A soft silicone tube, 9.5 mm outside, runs unbroken through the roof of a flask's cap. It needs a rigid sleeve that ties it to the cap, so that a 30 N tug from outside can't shift it. The tube is glued into the sleeve.

Measure from the roof's underside. The roof is 2.5 mm thick with a 12.7 mm hole. Four sprung fingers, each 30° wide, hang 5 mm below it round the hole. Their barbs reach in to 11.9 mm across, with an upper ledge 4.3 mm below the roof. The sleeve is pushed up from inside the cap and must then stay put both ways.

Silicone is poured round it to 6.5 mm below the roof. Stay within 6 mm, so that the culture never touches the sleeve. Above the roof there is free room. It meets ethanol wipes and gamma rays. 40,000 a year.

The sleeve is turned from 316L stainless bar in one chucking. The steel is unharmed by gamma rays and ethanol, and allows a thin nose: 0.25 mm of wall at its very end. A moulded sleeve would need slides for the groove.

The nose tapers from 12.6 to 10.6 mm, so it enters between the 11.9 mm barbs and spreads them. They drop into a groove 11.8 mm across and 0.8 mm wide, whose shoulder sits 0.1 mm above their ledge. That stops an inward push. A 14 mm flange meets the finger ends and stops an outward pull.

The flange ends 5.7 mm below the roof, which leaves 0.8 mm of silicone over it.

The bore is 9.7 mm, a 0.1 mm glue gap all round. Over the 17.7 mm length a 30 N tug shears the glue at 30 / (π × 9.5 × 17.7) = 0.06 MPa. A 0.2 mm countersink at the outer end keeps a sharp edge off the tube.

CAD program (FreeCAD, mm):

```python
"""Anchor. Pushed through the roof from inside, until the fingers snap into its groove and its flange meets their ends."""

import FreeCAD as App
import Part
from FreeCAD import Vector

ROOF = 2.5
TUBE = (9.5, 6.35)
GLUE_GAP, TUBE_LEAD = 0.2, 0.2
ANCHOR = (TUBE[0], 12.6, 10.6)
ANCHOR_H, ANCHOR_LAND = 9.5, 3
ANCHOR_LIP, ANCHOR_PLAY, ANCHOR_GROOVE = 0.7, 0.1, 0.8
FINGER_L = 5
FINGER_BARB = 0.35


def turned(corners):
    """A solid round z from corners (r, z)."""
    points = [Vector(r, 0, z) for r, z in corners]
    face = Part.Face(Part.makePolygon(points + points[:1]))
    return face.revolve(Vector(0, 0, 0), Vector(0, 0, 1), 360)


def anchor_diameters(anchor):
    """Bore, groove, flange, foot and tip."""
    tube, foot, tip = anchor
    return tube + GLUE_GAP, foot - 2 * FINGER_BARB - ANCHOR_PLAY, foot + 2 * ANCHOR_LIP, foot, tip


bore, groove, flange, foot, tip = (d / 2 for d in anchor_diameters(ANCHOR))
end, shoulder, top = -FINGER_L - ANCHOR_LIP, ANCHOR_GROOVE - FINGER_L, ROOF + ANCHOR_H

result = turned([(bore, end), (flange, end), (flange, -FINGER_L), (groove, -FINGER_L), (groove, shoulder), (foot, shoulder),
                 (foot, ROOF + ANCHOR_LAND), (tip, top), (bore + TUBE_LEAD, top), (bore, top - TUBE_LEAD)])
Part.show(result)
```
